- Where a removable water tank plugs into its dispenser, this seals the tank's neck.
- Datum: top of the socket's rim, socket axis; depths downward.
- Socket: a seat 28 in diameter and 1.25 deep, then a bore of 24. A flat deck lies on the rim, with a 20.7 hole for the neck.
- Neck: 20.0 in diameter at depth 5, with a 1 mm chamfer at its end. It comes from above, goes down to depth 10, and may stand 0.4 off the axis.
- Water below the seal: up to 277 mm of head, 27 mbar.
- The tank seats by its own weight, so drag must stay below 1.5 N.
- Cold drinking water; several insertions a day for years.
- One per machine: 50,000 a year.

Low drag and an off-centre neck rule out an O-ring, which would need a firm squeeze on a well-centred shaft. I use a long, thin lip in silicone of 40 Shore A, compression moulded.

The flange is 28 across and 1.5 thick. In the 1.25 seat the deck squeezes it by 0.25, or 17 %, so it seals and is held without other parts.

From the flange the lip slopes down and inward to a bore of 17.6 at depth 5. The 20.0 neck opens it by 1.2 a side, three times the 0.4 offset, so it keeps touching all round. It thins from about 0.9 mm at the root to 0.6 at the tip. Between neck and bore there are 2 mm, 1.6 at the tight side, so the lip has room to bend.

It points down into the water, whose pressure presses it on the neck. The mould's core forms the whole sealing face. By estimate the drag is about 1 N, to be tested.

The model, in CadQuery:

```python
"""Socket seal. The socket centres its flange and the deck squeezes it; its long, thin lip follows the tank's neck, with about 1 N of drag."""

import cadquery as cq

LIP_BORE, LIP_T, LIP_L, SEAL_D, SEAL_T, SEAL_SEAT = 17.6, 0.7, 5, 28, 1.5, 1.25  # the socket's lip seal
SOCKET_BORE = 24


def turned(*points):
    """A profile of (radius, z) turned about z."""
    return cq.Workplane("XZ").polyline(points).close().revolve(360, (0, 0, 0), (0, 1, 0))


tip, root, top = LIP_BORE / 2, SOCKET_BORE / 2 - 0.1, (SEAL_T - SEAL_SEAT) / 2

result = turned((root - 0.2, top), (SEAL_D / 2, top), (SEAL_D / 2, top - SEAL_T), (root, top - SEAL_T), (tip + LIP_T, -LIP_L), (tip, -LIP_L))
```
